- Cools a transistor and a diode of a motor's speed control and holds them upright on the circuit board.
- Datum: cooling face at x = 0 with the parts on its +x side, board surface at z = 0. The board hangs on a wall with y pointing up.
- Parts: TO-247 at y = ±12, M3 fixing holes at z = 19. Insulating pads 22 wide cover z = 3 to 28.
- Their legs enter the board at x = 2.7 in 1.5 mm holes and carry mains voltage; keep metal 4 mm away along the board.
- Board holes for M3 at x = −6.5, y = ±28.
- Heat: allow 3 W together, in air at 45 °C.
- 1,000 a year.

Every feature except the screw holes runs straight along y, so I saw the part from extruded 6063 profile and only drill and tap it. At 70 mm it spans both parts and both board screws.

A 5 mm spine takes the M3 screws. Four fins, 1.6 thick at a pitch of 7, stand out 15 mm behind it. Since y points up, air rises freely between them. The foot covers part of the lowest one, so their faces add up to (7 × 15 + 10) × 70 = 8,050 mm²; at 8 W/m²K, 3 W warms them by about 47 K, to be measured.

The foot stands 3 mm back from the cooling face, and the spine starts 3 mm above the board. That leaves about 5 mm along the board from the legs' holes to the metal. The foot is 9 mm high, enough thread for the screws that come through the board. The fixing holes at z = 19 fall between two fins.

The part in CadQuery (millimetres):

```python
"""Heat sink."""

import cadquery as cq

SINK_L = 70
SINK_W = 20
SINK_H = 30
SINK_PITCH = 56
SINK_M = 3
SINK_SPINE = 5
SINK_FOOT = 7
SINK_REBATE = 3
FINS = 4
FIN_T = 1.6
FIN_PITCH = 7
SINK_FOOT_H = SINK_H - (FINS - 1) * FIN_PITCH
SINK_SCREW_X = -SINK_REBATE - SINK_FOOT / 2
SINK_SCREWS = [(SINK_SCREW_X, s * SINK_PITCH / 2) for s in (-1, 1)]
TRANSISTOR_Y = -12
DIODE_Y = 12
TAB_HOLE_Z = 19


def sink_section():
    """The power parts lie on x = 0; the foot stands back from their pads."""
    return (
        cq.Sketch()
        .push([(-SINK_SPINE / 2, (SINK_H + SINK_REBATE) / 2)])
        .rect(SINK_SPINE, SINK_H - SINK_REBATE)
        .reset()
        .push([(-SINK_W / 2, SINK_H - k * FIN_PITCH - FIN_T / 2) for k in range(FINS)])
        .rect(SINK_W, FIN_T)
        .reset()
        .push([(SINK_SCREW_X, SINK_FOOT_H / 2)])
        .rect(SINK_FOOT, SINK_FOOT_H)
        .reset()
        .clean()
    )


screw_holes = (
    cq.Workplane("XY")
    .pushPoints(SINK_SCREWS)
    .circle(SINK_M / 2)
    .extrude(SINK_FOOT_H)
)
tab_holes = (
    cq.Workplane("YZ")
    .pushPoints([(TRANSISTOR_Y, TAB_HOLE_Z), (DIODE_Y, TAB_HOLE_Z)])
    .circle(SINK_M / 2)
    .extrude(-SINK_SPINE)
)

sink = (
    cq.Workplane("XZ")
    .placeSketch(sink_section())
    .extrude(SINK_L / 2, both=True)
    .cut(screw_holes)
    .cut(tab_holes)
)

result = sink
```
